On top of a lift cylinder's piston stands a rod that guides the piston and carries a laser receiver's mast. From the piston's upper face, an M24 stud rises 42 mm on a 26 mm pilot, 10 mm long. The rod slides through a 45 mm bush, seal and wiper. At the bottom of the 400 mm stroke the housing's top is 502 mm from the piston face, and the bush's middle 463 mm. Above the housing two clamps, each 20 mm high, bored 45 mm and set 38 mm apart, grip the rod. Sideways load at the bush is up to 1 kN. Cement dust and water settle on the rod. 240 a year.

A rod that works in a seal among cement dust needs a hard, smooth skin. It is shaft steel, turned, ground, hard-chromed and polished to 44.94 mm over the chrome. Bending in the rod itself is mild: 1 kN × 463 mm over the 7,900 mm³ left round the pilot bore is 59 MPa.

The lower clamp must stay off the housing at the bottom of the stroke, so it starts 505 mm up, with 3 mm to spare. The two clamps end at 563 mm, and full diameter runs exactly that far. The rod is 585 mm long.

The last 18 mm are thinned to 43 mm behind a 4 mm cone, which leads seal and wiper on without cutting them. An 8 mm cross hole there takes a bar for screwing the rod onto its stud, so no tool touches the sliding surface. But a bar that thin bends at about 90 N·m, which presses the rod onto the piston with only 19 kN. To stay closed under the full sideways load the joint needs 62 kN, 59 MPa over its 1,055 mm²; with less it gapes, and the stud bends at every load and can break. So the thinned end also has two flats for a spanner, 36 mm apart and 16 mm long; they stop 2 mm short of the cone. On them the rod is tightened to 300 N·m, with medium threadlocker on the stud. At the usual torque factor of 0.2 that gives 300 N·m / (0.2 × 24 mm) = 62.5 kN.

In the lower end a 26 mm pilot bore centres the rod. The M24 thread behind it ends 48 mm deep, past the stud's tip.

The model, in build123d:

```python
"""Mast rod."""

from math import hypot
from build123d import *

Y = Vector(0, 1, 0)
CUT = Mode.SUBTRACT
PITCH = {3: 0.5, 4: 0.7, 5: 0.8, 6: 1, 8: 1.25, 10: 1.5, 12: 1.75, 14: 2, 16: 2, 20: 2.5, 24: 3}  # coarse threads
ROD_D, ROD_FIT = 45, 44.94
STUD_D = 24
MAST_ROD_L = 585
ROD_TAPPED = 48
ROD_DRILLED = 58
PILOT_D = 26
PILOT_L = 10
ROD_TIP_D = 43
ROD_CONE = 4
MAST_TIP_L = 18
TOMMY_HOLE = (8, 9)
MAST_FLATS = (36, 16)  # for a spanner: across, and from the end


def outline(*corners):
    """A flat shape through (u, v) or (u, v, radius) corners."""
    if sum(a[0] * b[1] - b[0] * a[1] for a, b in zip(corners, corners[1:] + corners[:1])) < 0:
        corners = corners[::-1]
    with BuildSketch() as shape:
        Polygon(*[c[:2] for c in corners], align=None)
        for radius in sorted({c[2] for c in corners if len(c) > 2 and c[2]}):
            places = [c[:2] for c in corners if c[2:] == (radius,)]
            fillet([v for v in shape.vertices() if any(hypot(v.X - x, v.Y - y) < 1e-5 for x, y in places)], radius)
    return shape.sketch


def boss(d, way, length, *starts, mode=Mode.ADD):
    """Round bars that run from each start along way."""
    with Locations([Location(Plane(start, z_dir=way)) for start in starts]):
        Cylinder(d / 2, length, align=(Align.CENTER, Align.CENTER, Align.MIN), mode=mode)


def holes(d, way, depth, *starts):
    boss(d, way, depth, *starts, mode=CUT)


def turned(*corners, mode=Mode.ADD):
    """A body of revolution about z through (radius, z) corners."""
    revolve(Plane.XZ * outline(*corners), Axis.Z, mode=mode)


ROD_CORE = STUD_D - PITCH[STUD_D]
ROD_SOCKET = [(PILOT_D / 2 + 0.5, 0), (PILOT_D / 2, 0.5), (PILOT_D / 2, PILOT_L + 1), (STUD_D / 2, PILOT_L + 1), (STUD_D / 2, ROD_TAPPED), (ROD_CORE / 2, ROD_TAPPED), (ROD_CORE / 2, ROD_DRILLED), (0, ROD_DRILLED)]


def rod_tip(length, tip):
    """A rod's far end is thinner than the seals, and a cone leads them on."""
    return [(ROD_TIP_D / 2 - 1, length), (ROD_TIP_D / 2, length - 1), (ROD_TIP_D / 2, length - tip), (ROD_FIT / 2, length - tip - ROD_CONE)]


def piston_rod(length, tip, hole, back):
    """z = 0 bears on the piston; a bar through the cross hole screws it on, but can't tighten it enough."""
    with BuildPart() as part:
        turned(*ROD_SOCKET, (0, length), *rod_tip(length, tip), (ROD_FIT / 2, 0))
        holes(hole, Y, ROD_D, (0, -ROD_D / 2, length - back))
    return part.part


def make_mast_rod():
    """Two flats, beside the cross hole's mouths, take the spanner that tightens it."""
    across, length = MAST_FLATS
    with BuildPart() as part:
        add(piston_rod(MAST_ROD_L, MAST_TIP_L, *TOMMY_HOLE))
        with Locations([(s * (across + ROD_D) / 2, 0, MAST_ROD_L) for s in (1, -1)]):
            Box(ROD_D, ROD_D, 2 * length, mode=CUT)
    return part.part


result = make_mast_rod()
```
